A vertical busbar, 35 mm wide, stands on the centre line at the back of a rack. At half height it needs a support from each side. This note covers that support.

Distances are from the centre line and from the rack's rear face. The rear upright offers a pocket from 270 to 298 mm out and from 2 to 42.15 mm forward, between two steel walls that can be welded to. The busbar's bracket rests on top of the support and is held by one M5 screw, 28 mm out and 22 mm forward. The busbar must come out rearward without the support being removed.

Gear plugs on from the front. One plug puts 50 N on each support, pushing to the rear, and should move it less than 0.1 mm. If every plug were pushed at once, it would see 1.4 kN; keep 1.5 on yield.

4,000 a year, left and right. Dry air.

This is a cantilever about 242 mm long, loaded to the rear, so I want its depth in that direction. A flat bar of 40 x 6 mm, laid flat, fills the pocket with 0.15 mm to spare. It must be bright-drawn, which is never over 40 mm wide: hot-rolled flat may be 0.75 mm over, and would not go in. It has a second moment of 6 × 40³ / 12 = 32,000 mm⁴.

One plug moves its end 0.035 mm. With all of them, 1.4 kN × 242 mm is 339 Nm, and a section modulus of 1600 mm³ gives 212 MPa. S235 would miss the factor of 1.5; S355 has 1.7.

The bar is sawn 275 mm long. Its inner end stops 20 mm from the centre line, 2.5 mm clear of the busbar, which can pass out between the pair. The outer end reaches 25 mm into the pocket, where both long edges are welded.

The only hole is tapped M5 through the 6 mm, over seven turns, so no nut is needed. The same hole holds the bar in the welding jig. The bar fits either side.

The part in CadQuery (millimetres):

```python
"""Busbar stay. x = 0 is the rack's centre line; y = 0 is the middle of the bar, 22 mm forward of the rack's rear face."""

import cadquery as cq

STAY_W, STAY_T = 40, 6  # the width fills the pocket between the upright's two walls
STAY_X = (20, 295)
TOE_X = 28

inner, outer = STAY_X
stay = (
    cq.Workplane("XY")
    .box(outer - inner, STAY_W, STAY_T)
    .translate(((inner + outer) / 2, 0, 0))
    .cut(
        cq.Workplane("XY")
        .center(TOE_X, 0)
        .circle(5 / 2)  # M5
        .extrude(STAY_T, both=True)
    )
)

result = stay
```
